A lifting fork lies on a cross bar and can slide along it. If its tip is set down on something, the fork's front wants to rise off the bar. I need the piece that prevents this; 12 a year.

Take the middle of the bar's top as zero, y to the rear, z up. The bar is 50.8 mm deep in y and 38.1 mm high. The fork's bed is a 15.9 mm plate whose underside is at z = 12.7 mm, with 11 mm holes at y = 40 and 66 mm for M10 bolts from above. The bed ends at y = 80 mm here.

The lift cuts out early, so the pull on this piece stays at 4.7 kN upward. The fork must still slide freely by 200 mm along the painted bar.

The bed can only be held from behind the bar, so the piece hangs down there and turns forward under it. It keeps 1 mm to the bar's back and underside, which lets the fork slide. Its lip reaches 17 mm under the bar.

I cut it from 38.1 mm S355 plate, with the profile in the plane of the cut. The lip is 18 mm thick. With the whole 4.7 kN at its very edge, 18 mm from the root, it sees 41 MPa.

Two M10 threads, 20 mm deep, go into the top edge under the bed's holes. The piece pries about its rear edge at y = 80, so the front bolt takes up to 7.5 kN, well within an M10. Below, the rear corner is cut off at a slant. Plasma cutting leaves only the threads to be made.

CAD program (CadQuery, mm):

```python
"""Fork hook. Reaches under the bar from behind.

Drawn from the middle of the bar's top, with x to the rear (the brief's y) and y up (its z); z runs along the bar, through the plate's thickness.
"""

import cadquery as cq

T13 = 12.7
T38 = 38.1
PITCH = {3: 0.5, 4: 0.7, 5: 0.8, 6: 1, 8: 1.25, 10: 1.5, 12: 1.75, 16: 2, 20: 2.5}
BAR_W = 50.8
BAR_H = 38.1
BED_Z = T13
HOOK_PLAY = 1
HOOK_LIP = 18
HOOK_REAR = 80
HOOK_BOLT_YS = (40, 66)
HOOK_TAP = 20


def tap(point, d, depth):
    """Blind threads; the core hole runs three pitches deeper and ends in the drill's point."""
    core, deep = round(d - PITCH[d] + 0.01, 1), depth + 3 * PITCH[d]
    return (
        cq.Workplane("XY", origin=point)
        .polyline([
            (0, 0),
            (d / 2, 0),
            (d / 2, -depth),
            (core / 2, -depth),
            (core / 2, -deep),
            (0, -deep - 0.3 * core),
        ])
        .close()
        .revolve(360, (0, 0), (0, 1))
    )


def hook_blank():
    back, under = BAR_W / 2 + HOOK_PLAY, -BAR_H - HOOK_PLAY
    return (
        cq.Workplane("XY")
        .polyline([
            (back, BED_Z),
            (back, under),
            (back - HOOK_LIP, under),
            (back - HOOK_LIP, under - HOOK_LIP),
            (back + HOOK_LIP, under - HOOK_LIP),
            (HOOK_REAR, -22),
            (HOOK_REAR, BED_Z),
        ])
        .close()
        .extrude(T38)
    )


result = hook_blank()
for y in HOOK_BOLT_YS:
    result = result.cut(tap((y, BED_Z, T38 / 2), 10, HOOK_TAP))
```
